We need the upright that carries one side of the push handle on a greenhouse cart. Heights are from the top of the cross tube it stands on; depths are from the back face of the 2 mm control panel in front of it.

- Handle: 20 mm tube rising towards the worker at 33°. Its axis passes 323 up at 28 behind the panel. A 3 mm cap lies between tube and upright.
- Side plate: 3 mm, joins the upright's back at a depth of 20, from 0 to 262 up.
- A brace bracket sits on the same back face, 271 to 297 up.

The worker's lean gives each upright 200 N downwards, 131 in front of the panel. A push gives it 150 N forwards at 427 up. It is hosed down daily. Make 300 a year.

The lean bends the upright with 200 N × 141 mm = 28 N m. A box tube of 30 × 20 with a 2 mm wall takes that at under 30 MPa, and its flat faces meet panel, side plate and bracket without any shaping. The 20 side fills the depth between panel and side plate; the 30 side gives the bracket and the handle's cap a broad seat.

Mild steel S235 welds readily to its neighbours and is powder coated with the frame.

The only shaping is at the saw. The foot is cut square for the cross tube. The top is cut at 33°, so the cap lies flat under the sloping handle with no packing. On its centre line the post is 319 long. No bolt holes are needed, because everything is welded on.

The model, in build123d:

```python
"""Post.

The origin is in the middle of the foot, 10 behind the panel's back face; z points up and y away from the worker.
SILL_Z, HANDLE_Z and POST_TOP are heights above the floor; POST_Y and HANDLE_Y are depths from the panel's front face.
"""

import math
from build123d import *

CUT = Mode.SUBTRACT


def sin(degrees):
    return math.sin(math.radians(degrees))


def cos(degrees):
    return math.cos(math.radians(degrees))


THIN = 2
SHEET = 3
TUBE_WALL, TUBE_R = 2, 4
SILL_H = 20
SILL_Z = 108
SILL_TOP = SILL_Z + SILL_H
POST_W, POST_D = 30, 20
POST_Y = THIN + POST_D / 2
HANDLE_D = 20
HANDLE_Y, HANDLE_Z, HANDLE_SLOPE = 30, 451, 33  # its far bar; it rises towards the worker
POST_TOP = HANDLE_Z + ((HANDLE_Y - POST_Y) * sin(HANDLE_SLOPE) - HANDLE_D / 2 - SHEET) / cos(HANDLE_SLOPE)


def box_section(wide, deep, wall=TUBE_WALL, radius=TUBE_R):
    with BuildSketch() as section:
        RectangleRounded(wide, deep, radius)
        RectangleRounded(wide - 2 * wall, deep - 2 * wall, radius - wall, mode=CUT)
    return section.sketch


height = POST_TOP - SILL_TOP
with BuildPart() as post:
    extrude(box_section(POST_W, POST_D), amount=height + POST_D)
    split(bisect_by=Plane((0, 0, height), z_dir=(0, sin(HANDLE_SLOPE), cos(HANDLE_SLOPE))), keep=Keep.BOTTOM)

result = post.part
```
